- Joins a carrier-feeding unit to the horizontal rail behind and below its front part.
- Datum: the rail's vertical front face, at the height of its slot. The rail is 50 mm high with the slot in the middle, for M8 nuts anywhere along it.
- The unit's flat underside lies 31 mm above the slot. It has two M6 threads, 35 mm either side of centre and 50 mm in front of the rail's face. Its front edge is 100 mm in front of that face.
- An earth stud with a 16 mm washer may sit in the same slot, 72 mm to the right of centre.
- Load: unit and full queue, 410 N, acting 95 mm behind the rail's face. The tube below normally bears most of it; count on none.
- Dry room, visible from the front. 240 a year.

An angle with one leg on the rail and a shelf under the unit does the job with one bend. I make it from 4 mm 5052 sheet, which folds well at a 4 mm inner radius, and anodise it to go with the rail.

The leg lies flat on 48 mm of the rail's face and has two 9 mm holes, 60 mm apart, at the slot. The shelf's top is 31 mm above the slot and reaches 80 mm forward, with 6.6 mm holes under the unit's threads. The width of 100 mm leaves 14 mm to the earth stud's washer.

The load hangs behind the rail and the shelf points forward, so the bend takes the moment. At the shelf's root the lever is 95 + 8 = 103 mm: 410 × 103 / (100 × 4² / 6) = 158 MPa, against a yield of about 190.

The part in CadQuery (millimetres):

```python
"""Mounting angle. Its origin is on the face of the top rail, at the height of the slot."""

import cadquery as cq

DEPTH = 400
ROW_Y = DEPTH / 2
GRID = 50
HALF = GRID / 2
UPRIGHT_Y, TOP_RAIL_Z = 115, 1628
HOUSING_Z = (1659, 2015)
ANGLE_W, ANGLE_T, ANGLE_BOLT, ANGLE_SCREWS = 100, 4, 30, [(-35, -160), (35, -160)]
CLEAR = {3: 3.4, 4: 4.5, 5: 5.5, 6: 6.6, 8: 9, 10: 10.5}

RAIL_FACE = UPRIGHT_Y - HALF - ROW_Y

t, r = ANGLE_T, ANGLE_T
top = HOUSING_Z[0] - TOP_RAIL_Z
bend = t + r
end = bend + 72

# Leg, bend and shelf
angle = (
    cq.Workplane("YZ")
    .moveTo(0, -HALF)
    .lineTo(0, top - bend)
    .tangentArcPoint((-bend, top), relative=False)
    .lineTo(-end, top)
    .lineTo(-end, top - t)
    .lineTo(-bend, top - t)
    .radiusArc((-t, top - bend), r)
    .lineTo(-t, -HALF)
    .close()
    .extrude(ANGLE_W / 2, both=True)
)

# Bolt holes in the leg
bolts = (
    cq.Workplane("XZ")
    .pushPoints([(-ANGLE_BOLT, 0), (ANGLE_BOLT, 0)])
    .circle(CLEAR[8] / 2)
    .extrude(t)
)

# Screw holes in the shelf
screws = (
    cq.Workplane("XY", origin=(0, 0, top - t))
    .pushPoints([(x, y - RAIL_FACE) for x, y in ANGLE_SCREWS])
    .circle(CLEAR[6] / 2)
    .extrude(t)
)

result = angle.cut(bolts).cut(screws)
```
